A brushless motor drives a thruster's shaft through a beam coupling inside a dry pod, and this part holds the motor in line with the shaft, within 0.1 mm. Take x forward along the shaft. At x = 36 is the flat end of the shaft's housing, with a 36 mm bore 3.3 mm deep and four M3 threads on 25.5 mm radius. The motor's base, 42 mm across, sits at x = 65 with four M3 threads on 12.5 mm radius and a lead outlet 9 mm wide at its edge. The coupling is 16 mm in diameter and lies from x = 34 to 58; its set screw at x = 53 is tightened once the motor is on. A guard fits over a 45 mm diameter with three radial M3 screws at x = 61.5. Everything passes a 63 mm bore. Peak torque is 0.54 N m.

Alignment decides this part, not strength. I let fits do the centring and leave the screws only to clamp: a spigot of 35.96 mm in the housing's 36 mm bore, and a rim of 42.04 mm round the motor's 42 mm base. Each can be off by about 0.02 mm, so the shafts meet well within 0.1. Both diameters are turned on one 6061 blank. A printed mount would not hold such fits.

Between them runs a tube 36 mm outside with a 2 mm wall, which clears the coupling by 8 mm all round. Two 16 mm windows, opposite each other, span x = 41.5 to 57.5 and let a key reach the set screw at 53.

The flange is 59 mm across, so it passes the 63 mm bore. The head is 7 mm thick, enough for the radial M3 threads that hold the guard. The rim is cut away 10 mm wide for the motor's lead. It stays dry, so it gets no coating.

The part in build123d (millimetres):

```python
"""Motor mount."""

import math
from build123d import *

PITCH = {2: 0.4, 3: 0.5, 4: 0.7, 5: 0.8, 6: 1, 8: 1.25, 10: 1.5, 12: 1.75}  # ISO coarse threads
CLEARANCE = {3: 3.4, 4: 4.5, 5: 5.5, 6: 6.6}  # ISO 273 medium
TAP_DEPTH = {"bezel": 10, "hub cone": 13, "pod screw": 17, "reflector": 5, "pinch": 17.2, "guard": 6.5, "strut": 9, "converter": 5.5}
TAIL_SPIGOT = 36
MOTOR_X = 65
MOTOR_D = 42
MOTOR_HOLES = 12.5
MOTOR_OUTLET = (9, 10, 6)
MOUNT_D, MOUNT_BORE, MOUNT_SPIGOT, MOUNT_PLAY, MOUNT_FLANGE, MOUNT_FLANGE_T = 36, 32, 3, 0.04, 59, 3
MOUNT_HEAD, MOUNT_HEAD_T, MOUNT_RIM, MOUNT_EYE, MOUNT_SCREW_R, MOUNT_ANGLES = 45, 7, 3, 18, 25.5, (45, 135, 225, 315)
WINDOW_D, WINDOW_X, WINDOW_ANGLE = 16, 49.5, 120  # for the key of the coupling's set screw
GUARD_ANGLES = (60, 180, 300)
HEAD_X = MOTOR_X - MOUNT_HEAD_T
AHEAD = Rot(0, 90, 0)
ON_TOP, BELOW = (Align.CENTER, Align.CENTER, Align.MIN), (Align.CENTER, Align.CENTER, Align.MAX)


def polar(r, angle, centre=(0, 0)):
    return centre[0] + r * math.cos(math.radians(angle)), centre[1] + r * math.sin(math.radians(angle))


def radial(x, angle, r):
    """A place on a body that lies along x, with z pointing outward."""
    return Pos(x, 0, 0) * Rot(angle - 90, 0, 0) * Pos(0, 0, r)


def circle_of(x, r, angles, facing):
    return [Pos(x, *polar(r, angle)) * facing for angle in angles]


MOUNT_INSERTS = circle_of(TAIL_SPIGOT, MOUNT_SCREW_R, MOUNT_ANGLES, AHEAD)
MOUNT_WINDOWS = [radial(WINDOW_X, WINDOW_ANGLE + a, MOUNT_D / 2) for a in (0, 180)]
GUARD_TAPS = [radial(HEAD_X + MOUNT_HEAD_T / 2, a, MOUNT_HEAD / 2) for a in GUARD_ANGLES]
MOTOR_SCREWS = [polar(MOTOR_HOLES, a) for a in (0, 90, 180, 270)]


def half_section(*points, plane=Plane.XY):
    """The half section of a turned piece: (place along the axis, diameter), clockwise. A third size is the radius of the arc that ends there."""
    with BuildSketch(plane) as section:
        with BuildLine():
            for a, b in zip(points, points[1:] + points[:1]):
                if len(b) == 3:
                    RadiusArc((a[0], a[1] / 2), (b[0], b[1] / 2), b[2])
                else:
                    Line((a[0], a[1] / 2), (b[0], b[1] / 2))
        make_face()
    return section.sketch


def upright_section(*points):
    return half_section(*points, plane=Plane.ZX)


def tapped(d, depth):
    """The room of a blind tapped hole under z = 0: the thread, two pitches more of the tap drill, and its point."""
    core, end = d - PITCH[d], depth + 2 * PITCH[d]
    with BuildPart() as room:
        revolve(upright_section((-end - 0.3 * core, 0), (-end, core), (-depth, core), (-depth, d), (0, d), (0, 0)), Axis.Z)
    return room.part


rear, flange, rim = TAIL_SPIGOT - MOUNT_SPIGOT, TAIL_SPIGOT + MOUNT_FLANGE_T, MOTOR_X + MOUNT_RIM
spigot, recess = MOUNT_D - MOUNT_PLAY, MOTOR_D + MOUNT_PLAY
with BuildPart() as mount:
    revolve(half_section((rear, MOUNT_BORE), (rear, spigot - 0.8), (rear + 0.4, spigot), (TAIL_SPIGOT, spigot), (TAIL_SPIGOT, MOUNT_FLANGE), (flange, MOUNT_FLANGE), (flange, MOUNT_D),
                         (HEAD_X, MOUNT_D), (HEAD_X, MOUNT_HEAD), (rim - 0.3, MOUNT_HEAD), (rim, MOUNT_HEAD - 0.6), (rim, recess + 0.6), (rim - 0.3, recess), (MOTOR_X, recess),
                         (MOTOR_X, MOUNT_EYE), (HEAD_X, MOUNT_EYE), (HEAD_X, MOUNT_BORE)), Axis.X)
    with Locations((MOTOR_X, 0, 0)):
        Box(MOUNT_RIM, MOUNT_HEAD, MOTOR_OUTLET[0] + 1, align=(Align.MIN, Align.MIN, Align.CENTER), mode=Mode.SUBTRACT)  # for the motor's lead outlet
    with Locations(*[Pos(MOTOR_X, y, z) * AHEAD for y, z in MOTOR_SCREWS]):
        Cylinder(CLEARANCE[3] / 2, MOUNT_HEAD_T, align=BELOW, mode=Mode.SUBTRACT)
    with Locations(*MOUNT_INSERTS):
        Cylinder(CLEARANCE[3] / 2, MOUNT_FLANGE_T, align=ON_TOP, mode=Mode.SUBTRACT)
    with Locations(*MOUNT_WINDOWS):
        Hole(WINDOW_D / 2, 6)
    with Locations(*GUARD_TAPS):
        add(tapped(3, TAP_DEPTH["guard"]), mode=Mode.SUBTRACT)

result = mount.part
```
